An action camera rides on the nose of a rental quadcopter, and this part holds it. It should give in a crash rather than break the camera.

Datum: x sideways from the frame's centre, y forward from it, z up from the deck that the part stands on.

- Four M3 button screws, heads 5.7 mm across, go down through it at (±14, 82.5) and (±14, 100) into metal.
- The camera has two fingers, 3 mm thick and 3.2 mm apart, rounded to 7.5 mm about an M5 thumb screw along x. It tilts back by up to 45° and is set by hand. The thumb screw needs a thread here.
- A battery lead rises behind, up to y = 78.8 within 4.4 mm of the middle.

The camera presses with 12 N in flight; a crash pushes the pivot rearward with 100 N. Outdoors. 2,000 a year.

Giving in a crash means a soft part, so it is TPU 95A, injection moulded.

Three prongs take the fingers: a 3 mm middle one, two gaps of 3.3 mm and outer ones 4.3 mm thick. The thumb screw bends the soft outer prongs in by up to 0.3 mm each to grip. They have 0.5° of draft and hold these sizes at the height of the bore, where they matter. A thin M5 nut is pressed into a hexagonal pocket in the right prong, 0.4 mm tight. A slide forms the pocket and the 5.2 mm bore.

The pivot is 11.7 mm up, and the gaps leave room for 45° of tilt. The blow puts 100 × 11.7 / 17.5 = 67 N on the two front screws. The base is 3.4 mm thick, with a small buttress at the foot of each outer prong.

The screw heads bear on soft plastic. At 0.15 N·m each clamps with up to 250 N, or 15 MPa, so they must not be driven harder.

The part in CadQuery (millimetres):

```python
"""Action camera mount. The thumb screw bends its soft outer prongs onto the camera's fingers."""

import math
import cadquery as cq

M3_PRINTED = 3.4
LEAD_IN = 0.3
SOFT_GRIP = 0.4  # by which TPU and silicone are tight across what they hold: twice what they stray
NOSE_X, NOSE_REAR_Y, NOSE_FRONT_Y = 14, 82.5, 100
NOSE_EDGE = [(6, 101.7), (10.3, 107), (17.7, 105.2)]
FORK_BASE_EDGE = [*NOSE_EDGE, (19.6, 88.7), (17.7, 87.2), (17.7, 79), (10.3, 77.5), (6, 79.5)]
FORK_BASE_T, FORK_BASE_TAPER, FORK_W, FORK_GAP, FORK_MIDDLE, FORK_FILLET = 3.4, 8, 18.2, 3.3, 3, 1
FORK_Y, FORK_H, FORK_R, FORK_BORE, FORK_PLAY = 93, 11.7, 7.5, 5.2, 0.4
FORK_HEEL_Y, FORK_BACK_H, FORK_FRONT_H, FORK_TILT = 80.3, 9.3, 4.8, 45
FORK_DRAFT = 0.5  # of the prongs, which have their standard sizes at the height of the bore
FORK_NUT_FLATS = 8
FORK_NUT_DEPTH = 2.6


def both(*places):
    """Each place on the right, and its twin on the left."""
    return [(side * x, y) for x, y in places for side in (1, -1)]


def whole(half):
    """The outline whose right half is given."""
    return [*half, *((-x, y) for x, y in reversed(half) if x)]


def flipped(points):
    return [(-x, y) for x, y in points]


def over_corners(flats):
    """The width over corners of a hexagon with that width over flats."""
    return 2 * flats / math.sqrt(3)


def prong_lean(z):
    """How far the draft sets a prong's face out at that height."""
    return (FORK_H - z) * math.tan(math.radians(FORK_DRAFT))


def across_fork(points):
    """A prism along the whole fork, from its outline seen from the front."""
    return cq.Workplane("XZ", origin=(0, FORK_Y, 0)).polyline(points).close().extrude(2 * FORK_R, both=True)


def fork_gap(side):
    """The room for the camera's right (side = 1) or left finger."""
    levels = (0, FORK_H + 2 * FORK_R)
    across = [*((FORK_MIDDLE / 2 + prong_lean(z), z) for z in levels), *((FORK_MIDDLE / 2 + FORK_GAP - prong_lean(z), z) for z in levels[::-1])]
    pivot = cq.Workplane("YZ", origin=(0, FORK_Y, FORK_H))
    room = pivot.circle(FORK_R + FORK_PLAY).extrude(FORK_W / 2, both=True)
    # Room for the camera's fingers at their greatest tilt
    tilted = pivot.transformed(rotate=(0, 0, FORK_TILT)).box(
        2 * (FORK_R + FORK_PLAY), 2 * FORK_R, FORK_W, centered=(True, False, True), combine=False
    )
    back = cq.Workplane("YZ", origin=(0, FORK_Y - 1.5 * FORK_R, FORK_BACK_H)).box(
        3 * FORK_R, 2 * FORK_R, FORK_W, centered=(True, False, True)
    )
    front = cq.Workplane("YZ", origin=(0, FORK_Y, FORK_FRONT_H)).box(
        2 * FORK_R, 2 * FORK_R, FORK_W, centered=(False, False, True)
    )
    return room.union(tilted).union(back).union(front).intersect(across_fork([(side * x, z) for x, z in across]))


def fork_core():
    """The bore for the camera's thumb screw, and the pocket with a lead-in that its nut is pressed into"""
    pocket = FORK_NUT_FLATS - SOFT_GRIP
    bore = (
        cq.Workplane("YZ", origin=(-(FORK_W + LEAD_IN) / 2, FORK_Y, FORK_H))
        .circle(FORK_BORE / 2)
        .extrude(FORK_W + LEAD_IN)
    )
    nut = (
        cq.Workplane("YZ", origin=(FORK_W / 2, FORK_Y, FORK_H))
        .polygon(6, over_corners(pocket))
        .extrude(-FORK_NUT_DEPTH)
    )
    lead_in = (
        cq.Workplane("YZ", origin=(FORK_W / 2 + LEAD_IN, FORK_Y, FORK_H))
        .polygon(6, over_corners(FORK_NUT_FLATS + 4 * LEAD_IN))
        .workplane(offset=-2 * LEAD_IN - SOFT_GRIP / 2)
        .polygon(6, over_corners(pocket))
        .loft(ruled=True)
    )
    return bore.union(nut).union(lead_in)


base = cq.Workplane("XY").polyline(whole(FORK_BASE_EDGE)).close().extrude(FORK_BASE_T, taper=FORK_BASE_TAPER)

# The back of the prongs runs from the heel to a tangent of their crown
reach = (FORK_HEEL_Y - FORK_Y, FORK_BASE_T - FORK_H)
angle = math.atan2(reach[1], reach[0]) - math.acos(FORK_R / math.hypot(*reach))
tangent = (FORK_Y + FORK_R * math.cos(angle), FORK_H + FORK_R * math.sin(angle))
wide, top = FORK_W / 2 + FORK_FILLET, FORK_H + FORK_R
prongs = (
    cq.Workplane("YZ", origin=(-wide, 0, 0))
    .moveTo(FORK_HEEL_Y, FORK_BASE_T)
    .lineTo(FORK_Y + FORK_R + prong_lean(FORK_BASE_T), FORK_BASE_T)
    .lineTo(FORK_Y + FORK_R, FORK_H)
    .threePointArc((FORK_Y, top), tangent)
    .close()
    .extrude(2 * wide)
)

# A buttress is left at the foot of each outer prong
flank = [(wide, FORK_BASE_T), (wide, top), *((FORK_W / 2 + prong_lean(z), z) for z in (top, FORK_BASE_T + 2 * FORK_FILLET))]
for points in (flank, flipped(flank)):
    prongs = prongs.cut(across_fork(points))

part = base.union(prongs)
for side in (1, -1):
    part = part.cut(fork_gap(side))
part = part.cut(fork_core())

result = (
    part.pushPoints(both((NOSE_X, NOSE_REAR_Y), (NOSE_X, NOSE_FRONT_Y)))
    .circle(M3_PRINTED / 2)
    .cutBlind(FORK_BASE_T)
)
```
